Outermost rear skin of a solar panel, 500,000 a year. It is bonded by a melting film to the back of the cell circuit, and it insulates live parts at up to 1500 V DC from anyone who touches the panel. It faces weather for 25 years at -40 to 85 °C, and under heavy snow it presses on smooth mounting rails.

The panel's glass measures 2166 x 1297 mm; skin and glass end flush after trimming. From the panel's centre, pairs of copper tails come through at x = -424, 0 and 424 mm on the centreline, where x runs along the 1297 mm side. Each tail is 8 mm wide and 0.4 mm thick and stands 3.2 mm to either side of its point. A box is bonded round each pair with silicone, which starts outside a 17.9 mm square. The panel has a tight mass limit.

Insulation at low mass points to a plastic sheet: PET, 0.3 mm thick. Over 2.8 m² it weighs 2.81 x 0.3 x 1.38 = 1.2 kg. The roll carries a weatherproof fluoropolymer skin outside and a tie layer for the film inside.

It is cut from the roll larger than the glass, since sheets shift as the film melts, and is trimmed flush to 2166 x 1297 mm afterwards.

Each pair of tails takes up 6.8 x 8 mm. The openings are 9 x 11 mm, which gives about 1 mm all round for laying the sheet over standing tails. They stay well inside the 17.9 mm square, so the silicone finds unbroken sheet. The corners have a 2 mm radius, so that no tear starts there. Insulation at 1500 V remains to be tested.

The model, in build123d:

```python
"""Backsheet."""

from build123d import *

WIDTH = 1303
HEIGHT = 2172
INSET = 3  # of its edge from the frame's outside
PANE_W, PANE_H = WIDTH - 2 * INSET, HEIGHT - 2 * INSET
BACKSHEET_T = 0.3
EXIT_W, EXIT_H, EXIT_R = 9, 11, 2  # openings for the ribbons' tails
CELL_W = 210
STRING_GAP = 2
COLUMN_PITCH = CELL_W + STRING_GAP
PAIR_X = [i * 2 * COLUMN_PITCH for i in (-1, 0, 1)]  # one box and one diode to each pair of columns
thickness = BACKSHEET_T
exits = PAIR_X

with BuildPart() as part:
    with BuildSketch():
        Rectangle(PANE_W, PANE_H)
        for x in exits:
            with Locations((x, 0)):
                RectangleRounded(EXIT_W, EXIT_H, EXIT_R, mode=Mode.SUBTRACT)
    extrude(amount=thickness)

result = part.part
```
